Between the rump and the tail of our plush cat there is a gap that must stay covered while the tail wags. The tail turns about a vertical axis, 30° to each side, up to once a second.

Measured back from that axis, the rump's fur ends at 30 mm in a round opening about 55 mm across. The tail's fur begins at 54 mm and is about 45 mm across there. Both are white pile cloth, 1.5 mm thick, and both edges can be sewn. With the tail straight, the openings share one centre line.

The cover must look like the rest of the coat and must not hold the tail back: fur and cover together may cost the drive 70 N mm. Indoor use, with many thousands of wags. One for each cat, 20,000 cats a year.

With the tail at 30°, the far side of the gap opens from 24 mm to about 45 mm: the tail's edge ends 35 mm to the side of the rump's edge and 28 mm behind it. A plain tube of 24 mm would pull taut long before that.

So 58 mm of cloth is gathered into the 24 mm. That leaves 13 mm spare at full sweep, and the cloth unfolds without having to stretch. The length lies in three round folds at 8 mm pitch, standing 8 mm from trough to crest.

The band is the same 1.5 mm pile cloth as the coat, cut flat and sewn into a tube, so the joint disappears in the fur. The crests are 60 mm across at the middle of the cloth, so the tube is 188 mm round; a thread draws it in at the two troughs between the folds, and it is gathered to each opening as it is sewn on. The program draws it from seam to seam. With 6 mm more at every edge for the seams, the flat band is cut 70 by 200 mm. Its front edge is 55 mm across for the rump and its rear edge 45.5 mm for the tail. The drag is to be measured on a sewn sample.

CAD program (build123d, mm):

```python
"""Tail root sleeve. y runs back along its centre line, and the tail's vertical axis stands at y = 262."""

from build123d import *

FUR = 1.5  # polyester pile cloth: backing and laid pile
SEAM_RUMP = 292
TAIL_START = 316  # where the root sleeve ends
FAR = 300  # beyond the cat on every side, but for its tail


def zone(x0, x1, y0, y1, z0, z1):
    return Solid.make_box(x1 - x0, y1 - y0, z1 - z0, Plane((x0, y0, z0)))


ROOT_R = 27.5
FOLDS = 3
FOLD_CREST = 28
FOLD_TROUGH = 24
FOLD_R = (TAIL_START - SEAM_RUMP) / FOLDS / 4


def root_form(depth, past=0):
    """The root sleeve's body of revolution, depth under its outside and running past both ends."""
    crest, trough = FOLD_R + FUR / 2 - depth, FOLD_R - FUR / 2 + depth
    folds = [SEAM_RUMP + FOLD_R + FUR / 2 + 4 * FOLD_R * k for k in range(FOLDS)]
    front, back, neck = SEAM_RUMP - past - 1, TAIL_START + past + 1, FOLD_TROUGH - trough
    with BuildPart() as form:
        with BuildSketch():
            with BuildLine():
                Polyline((neck, folds[-1] + 2 * FOLD_R), (neck, back), (0, back), (0, front), (ROOT_R - depth, front), (ROOT_R - depth, folds[0] - crest), (FOLD_CREST, folds[0] - crest))
                for y in folds:
                    CenterArc((FOLD_CREST, y), crest, -90, 180)
                    Line((FOLD_CREST, y + crest), (FOLD_TROUGH, y + crest))
                    CenterArc((FOLD_TROUGH, y + 2 * FOLD_R), trough, -90, -90 if y == folds[-1] else -180)
                for y in folds[1:]:
                    Line((FOLD_TROUGH, y - crest), (FOLD_CREST, y - crest))
            make_face()
        revolve(axis=Axis.Y)
    return form.part


with BuildPart() as sleeve:
    add(root_form(0) & zone(-FAR, FAR, SEAM_RUMP, TAIL_START, -FAR, FAR))
    add(root_form(FUR), mode=Mode.SUBTRACT)

result = sleeve.part
```
